- Purpose: carries the tail lamp of a spraying drone and covers the screw heads on the rear wall of its battery cradle.
- Datum: the centre of a 10 mm lead hole in that wall; y sideways, z up, x backward from the wall's face.
- The wall is flat over y = ±44, from z = -41 to 65. It has M3 threads through its 4 mm at y = ±33.4, z = -0.4 and 50.4.
- Two screw heads to cover: 7 mm across and 4 mm high, at y = ±24, z = 21.
- Lamp: a sealed unit, glued in from behind. Its body is 49.4 × 9.4 mm and 10 mm deep, with a flange 2.3 mm wider all round. It sits at z = 42, facing aft.
- The lamp's 3 mm lead turns down to the hole, with bends of 10 mm radius. The hole's rubber grommet is 13 mm across and stands 1.8 mm off the wall.
- Sun, rain and crop chemicals. 4,000 a year.

This is a light box that must survive sun and show a lamp aft. ASA keeps its colour and toughness outdoors, and the box moulds in one backward draw with no side cores.

It is 84 × 68 mm at the wall, which stays on the flat and takes in both screw heads. At 48 mm depth there are 38 mm behind the lamp's body, enough for the lead to turn down and then forward into the hole. The sides taper by 1 mm and the wall is 2.2 mm.

The fixing screws would need to be very long if their heads sat on the back face. Instead four wells, 6.2 mm wide at the bottom, run in from the back and leave 3 mm of plastic under each head. An M3 × 8 then passes right through the wall's thread. The wells merge with the box's corners, which stiffens them. A 50 × 10 mm slot takes the lamp.

The joint with the wall has no seal, so rain and spray can get in. Without a drain the water would gather at the wall, where the lead hole begins only 1.8 mm above the floor. Two notches in the lower edge, at the wall, each 6 mm wide and 6 mm deep, at y = ±16, let it out. The floor falls that way, and the notches form in the same draw. A notch in the middle would be covered for 1.8 of its 6 mm by the lead's grommet, which ends 0.3 mm above the floor.

The model, in CadQuery:

```python
"""Tail housing, in the aircraft's coordinates: x forward, y left, z up. The brief's datum lies at (-262, 0, 291)."""

import math
import cadquery as cq

AFT = (-1, 0, 0)
RIGHT = (0, -1, 0)
SIDES = (1, -1)
CLEAR = {2: 2.4, 3: 3.4, 4: 4.5, 5: 5.5, 6: 6.6}  # clearance holes
WALL = 2.2  # moulded covers


def tan(degrees):
    return math.tan(math.radians(degrees))


def pairs(*points):
    """Each point, and its twin across the x axis."""
    return [(p[0], side * p[1], *p[2:]) for p in points for side in SIDES]


CRADLE_T = 4
CRADLE_BACK = -258
TAIL, TAIL_DEPTH, TAIL_SCREWS, TAIL_SEAT, TAIL_LAMP = (-42, 42, 282, 350, 7), 48, pairs((290.6, 33.4), (341.4, 33.4)), 3, (-25, 25, 328, 338, 2)
TAIL_DRAIN_Y, TAIL_DRAIN = 16, 6  # two notches in the lower edge, at the wall, on either side of the lead's grommet


def outline(oblong, z=0, grow=0):
    """A sketch from an oblong (x0, x1, y0, y1, radius), z above the plane, each side moved outward by grow."""
    x0, x1, y0, y1, r = oblong
    return (
        cq.Sketch()
        .rect(x1 - x0 + 2 * grow, y1 - y0 + 2 * grow)
        .vertices()
        .fillet(r + grow)
        .moved(cq.Location(cq.Vector((x0 + x1) / 2, (y0 + y1) / 2, z)))
    )


def corner_block(x, y, r, about=(0, 0), reach=12):
    """The plan of a boss round a screw that runs on outward, and so fills the corner of its room."""
    spans = [sorted((v - math.copysign(r, v - mid), v + math.copysign(reach, v - mid))) for v, mid in zip((x, y), about)]
    return (*spans[0], *spans[1], r - 0.2)


BACKWARD = cq.Plane(origin=(CRADLE_BACK - CRADLE_T, 0, 0), xDir=RIGHT, normal=AFT)  # the cradle's back: (-y, z) sketches

screws = [(y, z) for z, y in TAIL_SCREWS]

room = (
    cq.Workplane(BACKWARD)
    .placeSketch(*[outline(TAIL, x, g - WALL) for x, g in ((0, 0), (TAIL_DEPTH - 5, -1), (TAIL_DEPTH - WALL, -3.6))])
    .loft(ruled=True)
)
for y, z in screws:
    block = corner_block(y, z, 5, (0, 316))
    room = room.cut(
        cq.Workplane(BACKWARD)
        .placeSketch(outline(block), outline(block, TAIL_DEPTH, TAIL_DEPTH * tan(0.6)))
        .loft(ruled=True)
    )

tail = (
    cq.Workplane(BACKWARD)
    .placeSketch(*[outline(TAIL, x, g) for x, g in ((0, 0), (TAIL_DEPTH - 4, -1), (TAIL_DEPTH, -4.5))])
    .loft(ruled=True)
    .cut(room)
)
for y, z in screws:
    depth = TAIL_DEPTH - TAIL_SEAT
    seat = BACKWARD.toWorldCoords((y, z, TAIL_SEAT))
    tail = tail.cut(cq.Workplane(obj=cq.Solid.makeCone(6.2 / 2, 6.2 / 2 + depth * tan(0.55), depth, seat, cq.Vector(AFT))))
tail = tail.cut(cq.Workplane(BACKWARD).pushPoints(screws).circle(CLEAR[3] / 2).extrude(TAIL_SEAT))
tail = tail.cut(cq.Workplane(BACKWARD).placeSketch(outline(TAIL_LAMP, TAIL_DEPTH - WALL)).extrude(WALL))
for s in SIDES:
    tail = tail.cut(
        cq.Workplane(BACKWARD)
        .center(s * TAIL_DRAIN_Y, 283)
        .rect(TAIL_DRAIN, 6)
        .extrude(TAIL_DRAIN, taper=1)
    )

result = tail
```
